This shaft turns a robot's main track pulley and, further out, the wheel of a smaller belt. Distances are from the robot's centre plane, in mm. It runs in two 15 x 28 x 7 bearings, at 3 to 10 and 181 to 188; the inner one also fixes it endways. Between them it carries hubs of 17 bore: a gear at 13.5 to 33, then pulley hubs and loose spacers in one stack to 131. Hubs at 33 to 44, 65.5 to 76.5 and 98 to 131 must be driven, as must the gear. A plastic wheel of 15 bore sits at 200 to 221, against a loose spacer that fills the 12 mm from the outer bearing, and is held on from the end. Torque peaks at 16 N m. Belt pull and weight put up to 500 N at 100, or at 215. Mud and water reach it. Twenty a year.

Everything but the inner bearing has to slide on from the outer end, so the diameters step down that way. I turn the shaft from 7075 bar, 220.5 mm long, and mill the keyways.

A 20 mm collar, 2.5 mm wide, stops the whole stack, and one circlip groove at 131 closes it. A second groove, at the inner end, holds the bearing's ring. That ring is pressed on, while the outer bearing's slides home by hand.

With 500 N at 100 mm, bending is 22 N m. A 3 mm keyway leaves about 14 mm of the 17, so the stress is 82 MPa in bending and 30 in torsion. The outer end is worse, as the plastic wheel's two keyways leave 9 mm of the 15. With 500 N at 215, bending at their inner end is 6.8 N m, so the stress there is 94 MPa in bending, and 112 in torsion if that wheel takes the full 16 N m. Together that is about 215 MPa, under half of 7075's yield, and steel would weigh nearly three times as much.

Standard 5 mm keys drive the hubs. One long keyway serves the three outer pulley hubs together. The plastic wheel gets two keys, opposite each other, to halve the pressure on it. An M5 thread in the end takes its screw.

Bare 7075 pits in mud and water, the more so beside steel keys and bearing rings, so I have the shaft anodised, about 0.01 mm thick, and sealed once the keyways are milled. The film adds about 0.01 mm to a diameter, so both 15 mm ends are turned that much smaller first: the inner to 15.002, which comes out at 15.012 for the pressed ring, and the outer to 14.98, which comes out at 14.99 for the sliding one. The 17 mm seat needs no allowance, as it grows from 16.96 to 16.97 and still slides into its hubs. The program draws the shaft as turned, before the film.

The part in CadQuery (millimetres):

```python
"""Track shaft. Its inner end is z = 0, which lies 0.4 mm from the robot's centre plane; z points outward."""

import cadquery as cq

ROW_W = 11
FLIPPER_BELT_AT = 215.5
SHAFT_BEARING = (15, 28, 7)
KEY_W = 5
KEY_SUNK = 3
GEAR_KEY_L, PULLEY_KEY_L, SPROCKET_KEY_L, ROOT_KEY_L = 16, 10, 28, 18  # a plastic root wheel has two keys
CLIP_GROOVE_D = 16.2
END_GROOVE_D = 14.3
CLIP_GROOVE_W = 1.1
PITCH = {3: 0.5, 4: 0.7, 5: 0.8, 10: 1.5}
LEAD = 0.5
PLAY = 0.04
TIGHT = 0.012
SLIP = 0.01
FILM = 0.01  # anodising adds this to a diameter; the shaft is drawn as turned, before it
MOTOR_COLLAR = 3.5
PINION_HUB_L = 6
SPINE_T, SPINE_WEB = 16, 4
INNER_END_AT, OUTER_END_AT = 25, 139
END_DISH = 8
END_WEB = 3
END_W = END_DISH + END_WEB  # length of one pulley hub
ROW_AT = OUTER_END_AT - END_W - ROW_W / 2
TUBE_L = (OUTER_END_AT - INNER_END_AT - 2 * END_DISH - 4 * END_W - ROW_W) / 2
MIDDLE_END_AT = INNER_END_AT + 2 * END_DISH + 2 * END_W + TUBE_L
SHAFT_SEAT_D, SHAFT_COLLAR_D, SHAFT_AT = 17, 20, 0.4
INNER_BEARING_AT = 3  # held on the shaft by a circlip
TRACK_MOTOR_AT = SPINE_T / 2 - SPINE_WEB
TRACK_GEAR_AT = TRACK_MOTOR_AT + MOTOR_COLLAR + PINION_HUB_L
TRACK_HUB_L = INNER_END_AT + END_DISH - TRACK_GEAR_AT
ARM_AT = 188
DRUM_W = 25
DRUM_AT = FLIPPER_BELT_AT - DRUM_W / 2
ROOT_HUB_Z = -3
ROOT_WEB_Z = (6, 18)


def tapped(body, d, depth):
    """Blind tapped holes: the thread at its major diameter, and the core drill three pitches deeper."""
    body = body.faces(">Z").workplane().hole(d, depth)
    return body.faces(">Z").workplane().hole(d - PITCH[d], depth + 3 * PITCH[d])


ROOT_HUB_AT = DRUM_AT + ROOT_HUB_Z
ROOT_FACE_AT = DRUM_AT + ROOT_WEB_Z[1]
SHAFT_L = ROOT_FACE_AT - 0.1 - SHAFT_AT  # the washer nips the plastic hub, then seats on the shaft
CLIP_AT = OUTER_END_AT - END_DISH  # the circlip holds wheels and gear against the shaft's collar
END_CLIP_AT = INNER_BEARING_AT - CLIP_GROOVE_W
KEYS = [
    (TRACK_GEAR_AT + TRACK_HUB_L / 2, GEAR_KEY_L, SHAFT_SEAT_D),
    (INNER_END_AT + END_DISH + END_W / 2, PULLEY_KEY_L, SHAFT_SEAT_D),
    (MIDDLE_END_AT - END_DISH - END_W / 2, PULLEY_KEY_L, SHAFT_SEAT_D),
    (ROW_AT - END_DISH, SPROCKET_KEY_L, SHAFT_SEAT_D),
    ((ROOT_HUB_AT + ROOT_FACE_AT) / 2, ROOT_KEY_L, SHAFT_BEARING[0]),
]  # place, length, shaft diameter
SHAFT_TAP = 14


def shaft_section():
    inner = (SHAFT_BEARING[0] + TIGHT - FILM) / 2
    outer = (SHAFT_BEARING[0] - SLIP - FILM) / 2
    seat, collar = (SHAFT_SEAT_D - PLAY) / 2, SHAFT_COLLAR_D / 2
    a, b, c = (at - SHAFT_AT for at in (INNER_BEARING_AT + SHAFT_BEARING[2], TRACK_GEAR_AT, ARM_AT - SHAFT_BEARING[2]))
    return [
        (0, 0), (inner - LEAD, 0), (inner, LEAD), (inner, a),
        (seat - 0.3, a), (seat, a + 0.3), (seat, a + 1),
        (collar - 0.3, a + 1), (collar, a + 1.3), (collar, b - 0.3), (collar - 0.3, b),
        (seat, b), (seat, c - 0.3), (seat - 0.3, c),
        (outer, c), (outer, SHAFT_L - LEAD), (outer - LEAD, SHAFT_L), (0, SHAFT_L),
    ]


part = cq.Workplane("XZ").polyline(shaft_section()).close().revolve(360, (0, 0), (0, 1))

for at, d in ((END_CLIP_AT, END_GROOVE_D), (CLIP_AT, CLIP_GROOVE_D)):
    groove = (
        cq.Workplane("XY", origin=(0, 0, at - SHAFT_AT))
        .circle(SHAFT_COLLAR_D / 2)
        .circle(d / 2)
        .extrude(CLIP_GROOVE_W)
    )
    part = part.cut(groove)

for side, keys in ((1, KEYS), (-1, KEYS[-1:])):
    for at, length, d in keys:
        keyway = (
            cq.Workplane("YZ", origin=(side * (d / 2 - KEY_SUNK), 0, at - SHAFT_AT))
            .slot2D(length, KEY_W, 90)
            .extrude(side * KEY_W)
        )
        part = part.cut(keyway)

result = tapped(part, 5, SHAFT_TAP)
```
